People turn a tray of toolholders by gripping its edge. This part is the grip, and it also holds up one end of a sheet-metal carrier. Distances are from the rim's outer face.

- The carrier's end stands square to the rim and reaches 110 mm out. Its flanges are 25 mm deep, and an ear above them, from 8 to 102 mm out, rests on this part.
- From the carrier's end the rim runs on for 179 mm to its corner.
- Up to 54 N comes down from the carrier.
- Normal pull is 60 N. A jerk of 300 N in any direction must not bend the part.
- Room for four gloved fingers: 100 mm wide and 35 mm deep.
- No edge or corner may catch a passing hand.
- Welded in place, then painted. 8,000 are needed a year.

One flat bar does both jobs. Its long leg, straight for 101 mm, lies along the carrier's end under the ear. The bar then slants back at 30° over a 142 mm span to a 32 mm leg on the rim, which closes the corner and leaves the finger room behind it.

The jerk sets material and thickness. At the middle of the 164 mm slanted run, 300 N gives 12.3 Nm as a simple beam. A section of 25 x 3 mm has 37.5 mm³ in its weak direction, so the stress is 328 MPa. That is below the yield of S355 but above that of S235.

The bar stands on edge, so the carrier's load meets its stiff direction. Both bends go the easy way, across the 3 mm, with a 7.5 mm radius at the centre line. The rounded outside has no corner of its own to catch a hand. It reaches 110 mm out, level with the carrier's outer flange. This sets the legs, 114 and 32 mm along the centre line up to the corners: with both 7 mm shorter, the end of that flange would stand 7 mm proud of the bar, a sheet edge that can catch a hand. The notch left between the bend and the flange's end is 9 mm wide, too narrow for a finger to drop into.

CAD program (OpenSCAD, mm):

```openscad
// Handle strap. Flat bar on edge: the long leg bears the outer carrier, the slanted run is the grip.

$fn = 96;

strap_t = 3;
strap_h = 25;
strap_r = 7.5;
strap_span = 142;
strap_short = 32;  // brings the outside level with the carrier, 110 mm out
strap_angle = 30;
strap_long = strap_short + strap_span * tan(strap_angle);

// Area enclosed by the strap's centre line, grown by d; the legs run on above y = 0.
module strap_area(d) {
    offset(r = strap_r + d)
        offset(delta = -strap_r)
            polygon([
                [0, 2 * strap_r],
                [0, -strap_long],
                [strap_span, -strap_short],
                [strap_span, 2 * strap_r]
            ]);
}

module strap() {
    linear_extrude(height = strap_h, center = true)
        intersection() {
            difference() {
                strap_area(strap_t / 2);
                strap_area(-strap_t / 2);
            }
            // Both legs end flush at y = 0.
            translate([-strap_t, -strap_long])
                square([strap_span + 2 * strap_t, strap_long]);
        }
}

strap();
```
